Wanted: a propeller for a toy drone that lifts 15.5 g at 32,000 rpm for 0.73 mN m, turning anticlockwise as seen from above. It goes straight onto a motor shaft 0.8 mm across, which stands 5 mm out of the motor's front face. Around the shaft the motor's bearing, 2.4 mm across, stands 0.4 mm out of that face. If the propeller is blocked, the motor gives 2.2 mN m for an instant. Measured up from that face, three clips around the motor's rim reach 1.05 high, between 2.85 and 4.4 mm from the axis. The surrounding cage leaves a radius of 19.7 mm, and only 18.7 from 5.2 mm upward. It will hit walls and furniture. Each drone has two of these, so 400,000 are made a year.

Knocks decide the material: polypropylene bends where a stiffer plastic would chip, and it is light. Three blades, 35 mm across, leave at least 2.1 mm to the cage at their own height. Their pitch falls from 30° near the hub to 16° at the tip, because the tip moves faster.

A blade is 0.8 thick so that the mould fills, with a round nose and a tail thinned to 0.25. At full speed about 0.07 g at 10 mm radius pulls with 8 N on some 4 mm² of root. That is 2 MPa, which is little for PP.

The hub is pressed on. Three flats on a 0.7 circle grip the 0.8 shaft, and the gaps between them take the displaced plastic, so the hub doesn't split. A hollow ring leaves upright hub walls of about 0.8 to 1 mm. The hub's core starts 0.8 above the motor's face, 0.4 clear of its bearing, but its outer wall starts at 1.45, which clears the clips by 0.4. It is injection moulded.

CAD program (FreeCAD, mm):

```python
"""Anticlockwise propeller. z = 0 is the underside of the hub's core, 0.8 above the motor's front face; MOTOR_TOP and HUB_Z are heights in the whole drone."""

import math
import FreeCAD as App
import Part
from FreeCAD import Vector

MOTOR_TOP = 17.8
SHAFT_D, SHAFT_OUT = 0.8, 5
HUB_D, HUB_Z, HUB_H, HUB_DOME, HUB_PARTING = 6.6, 18.6, 5.2, 0.9, 0.75
HUB_BORE, HUB_GRIP, HUB_SKIRT = 0.85, 0.1, 0.65  # the skirt ends above the clips
BLADE_T, BLADE_CAMBER, BLADE_MID = 0.8, 0.06, 2.9  # between nose and tail a blade keeps the moulder's least wall for PP, 0.7, with a margin
BLADE_NOSE, BLADE_TAIL, BLADE_LAND = 0.6, 1.2, 0.25  # lengths of the round leading edge and of the bevel that thins the trailing edge to its land
BLADE = [(2.5, 4.4, 36), (5, 7.4, 30), (8, 8.4, 26), (12, 7.4, 22), (15.3, 5.8, 18), (16.8, 4.8, 17), (17.5, 3.2, 16)]  # radius, chord, pitch angle


def polar(r, degrees):
    return r * math.cos(math.radians(degrees)), r * math.sin(math.radians(degrees))


def tangent_arc(start, end, tangent):
    """An arc that leaves start along the unit vector tangent and stops at end."""
    chord = end - start
    halfway = tangent + chord * (1 / chord.Length)
    middle = start + halfway * (chord.Length ** 2 / 2 / halfway.dot(chord))
    return Part.Arc(start, middle, end).toShape()


def blade_points(chord, pitch):
    """Trailing edge, middle and leading edge of a blade's camber line, as (y, z)."""
    (y, z), (ny, nz) = polar(chord / 2, pitch), polar(chord * BLADE_CAMBER, pitch + 90)
    return (-y, BLADE_MID - z), (ny, BLADE_MID + nz), (y, BLADE_MID + z)


def blade_section(r, chord, pitch):
    """A cambered aerofoil with a round nose and a tapered tail."""
    camber = Part.Arc(*[Vector(r, y, z) for y, z in blade_points(chord, pitch)])
    first, last = camber.FirstParameter, camber.LastParameter

    def at(t):
        return camber.value(first + t * (last - first))

    half, land = [Vector(0, 0, t / math.cos(math.radians(pitch)) / 2) for t in (BLADE_T, BLADE_LAND)]
    edges = []
    for side in (1, -1):
        flank = [at(t) + half * side for t in (BLADE_TAIL / chord, 0.55, 1 - BLADE_NOSE / chord)]
        tail_to_nose = [
            Part.makeLine(at(0) + land * side, flank[0]),
            Part.Arc(*flank).toShape(),
            tangent_arc(at(1), flank[2], Vector(0, 0, side)),
        ]
        edges += tail_to_nose[::side]  # out along the top, back along the underside
    edges.append(Part.makeLine(at(0) - land, at(0) + land))
    return Part.Wire(edges)


def hub_bore():
    """Three flats grip the shaft, and the gaps between them take what it displaces, so that the hub doesn't split"""
    depth = MOTOR_TOP + SHAFT_OUT - HUB_Z
    corner = (SHAFT_D - HUB_GRIP) / 2 / math.cos(math.radians(60))
    triangle = Part.makePolygon([Vector(*polar(corner, a), 0) for a in (0, 120, 240, 0)])
    flats = Part.Face(triangle).extrude(Vector(0, 0, depth))
    bore = Part.makeCylinder(HUB_BORE / 2, depth).common(flats)
    return bore.fuse(Part.makeCone(HUB_BORE / 2 + 0.15, HUB_BORE / 2 - 0.1, 0.35))


def make_anticlockwise_propeller():
    r = HUB_D / 2
    blade = Part.makeLoft([blade_section(*row) for row in BLADE], True, False, False, 8)

    rim = [(0, 0), (r - 1.2, 0), (r - 1.2, HUB_SKIRT), (r - 0.05, HUB_SKIRT), (r, HUB_PARTING), (r, BLADE_MID + 1.4), (r - 0.05, HUB_H - 0.3), (r - 0.35, HUB_H), (r - 0.7, HUB_H)]
    rim = [Vector(x, 0, z) for x, z in rim]
    top = Vector(0, 0, HUB_H + HUB_DOME)
    dome = tangent_arc(top, rim[-1], Vector(1, 0, 0))
    profile = Part.Wire(Part.makePolygon(rim).Edges + [dome, Part.makeLine(top, rim[0])])
    hub = Part.Face(profile).revolve(Vector(0, 0, 0), Vector(0, 0, 1), 360)

    blades = [blade.rotated(Vector(0, 0, 0), Vector(0, 0, 1), a) for a in (0, 120, 240)]
    propeller = hub.multiFuse(blades).removeSplitter()

    # a ring of air keeps the hub's walls even
    ring = Part.makeCone(r - 0.9, r - 1, HUB_H - 0.8).cut(Part.makeCone(1.25, 1.3, HUB_H - 0.8))
    return propeller.cut(ring).cut(hub_bore())


result = make_anticlockwise_propeller()
Part.show(result)
```
